The last rinse is an arch of eight nozzles, each giving 16 l/min. Its supply pipe can't come in directly below it, so a short header has to link the two.

Datum is the supply pipe's axis, which is level and runs across the machine. The pipe is 57 mm outside and 53 mm in the bore. The arch's upright leg, 33.7 mm outside and 26.5 mm in the bore, stands 130 mm nearer the loading end. Its open lower end is 60 mm above the datum, and its axis is 30 mm inboard of the pipe's end.

Room is tight. From the leg's axis there are 30.5 mm inboard, to the hood's upright, and 31 mm outboard, to a door. Beyond the supply pipe, away from the arch, 48 mm are free, end closure included.

The nozzles work at 3 bar; allow 5 bar. Cold rinse water. One per machine, 40 a year.

The header is a closed box with a side inlet and a top outlet, in a gap 61.5 mm wide. Rectangular tube of 60 × 120 × 5 mm in stainless 304 fits that gap, needs only sawing and two holes, and takes both pipes by welding.

The pipe enters the 120 mm side, in the middle of its height. A 60 mm square tube would leave only 1.5 mm beside the 57 mm pipe for the weld.

The tube is 208 mm long: 170 mm toward the arch and 38 mm the other way. With a 5 mm plate welded on each end it still clears the hood by 5 mm.

The inlet hole is 53 mm, like the pipe's bore. The outlet is 25 mm, where 128 l/min flow at 4.3 m/s.

At 5 bar the tall wall sees 0.5 × 110² / 12 = 504 N mm per mm, or 121 MPa in 5 mm. By the same sum a 3 mm wall would see 361 MPa, beyond the steel's yield point.

The model, in OpenSCAD:

```openscad
// Arch header.

$fn = 96;

PIPE_BORE = 53;
HEADER_W = 60;
HEADER_H = 120;
HEADER_WALL = 5;
HEADER_PORT = 25;
ARCH_HEADER = [-170, 38];
ARCH_AT = -130;

ends = ARCH_HEADER;
loops = [ARCH_AT];
feed_z = 0;

module rounded_rectangle(w, h, r) {
    offset(r = r)
        square([w - 2 * r, h - 2 * r], center = true);
}

// Rectangular tube, open at both ends, running from y = ends[1] down to ends[0].
module tube() {
    translate([0, ends[1], 0])
        rotate([90, 0, 0])
            linear_extrude(height = ends[1] - ends[0])
                difference() {
                    rounded_rectangle(HEADER_W, HEADER_H, HEADER_WALL);
                    square([HEADER_W - 2 * HEADER_WALL, HEADER_H - 2 * HEADER_WALL], center = true);
                }
}

difference() {
    tube();

    // feed bore, through the +x wall only
    translate([0, 0, feed_z])
        rotate([0, 90, 0])
            cylinder(d = PIPE_BORE, h = HEADER_W);

    // outlet to the arch's leg, through the top wall only
    for (y = loops)
        translate([0, y, 0])
            cylinder(d = HEADER_PORT, h = HEADER_H);
}
```
